Design the body of a screw clamp that squeezes a 4 mm² flexible conductor, 3.0 across, against a copper bar. All the clamping force must stay inside it, because the plastic around it is soft.

- Screw: M3 x 8, tightened to 0.5 N·m, from above.
- Bar: 3.4 wide, 1.2 thick, lying on the floor inside.
- Pressure plate under the screw: 3.4 wide, 0.6 thick, with 4.3 of travel above the bar.
- Bar and conductor pass straight through from the front.
- The plastic pocket is 6.4 long in the conductor's direction and 5.7 wide; it keeps the body from turning.
- Cabinet air, with some damp in storage.
- 9,000 a year, six to a product.

The screw pulls with about 0.5 / (0.2 × 0.003) = 830 N, so I want a closed ring. A folded strip could open at its seam. The cage is sawn from free-cutting steel bar, broached for the window, tapped and zinc plated.

It is 6 x 5.5 x 11 high, which leaves 0.2 mm or less at each side of the pocket. The window is 3.6 wide, the bar's width plus 0.1 at each side. Its height of 6.2 adds up bar, travel and plate, with 0.1 to spare.

That leaves side walls of 0.95 mm. Together they carry 830 N on 11.4 mm², or 73 MPa. The floor is 1.8 mm thick. The roof is 3 mm, one thread diameter, which gives the M3 screw six turns of thread.

CAD program (CadQuery, mm):

```python
"""Small cage."""

import cadquery as cq

SMALL = dict(cage=(6, 5.5, 11), roof=3, width=3.4, plate=0.6, thread=3, travel=4.3)
BAR_T = 1.2
PLAY = 0.1


def window(t):
    """Width and height of a cage's window: bar, conductor and pressure plate."""
    return t["width"] + 2 * PLAY, BAR_T + t["travel"] + t["plate"] + PLAY


t = SMALL

length, width, height = t["cage"]
window_width, window_height = window(t)

opening = (
    cq.Workplane("XY", origin=(0, 0, height / 2 - t["roof"]))
    .rect(length, window_width)
    .extrude(-window_height)
)

clamp = (
    cq.Workplane("XY")
    .box(length, width, height)
    .cut(opening)
    .faces(">Z")
    .workplane(origin=(0, 0, height / 2))
    .hole(t["thread"], t["roof"])
)

result = clamp
```
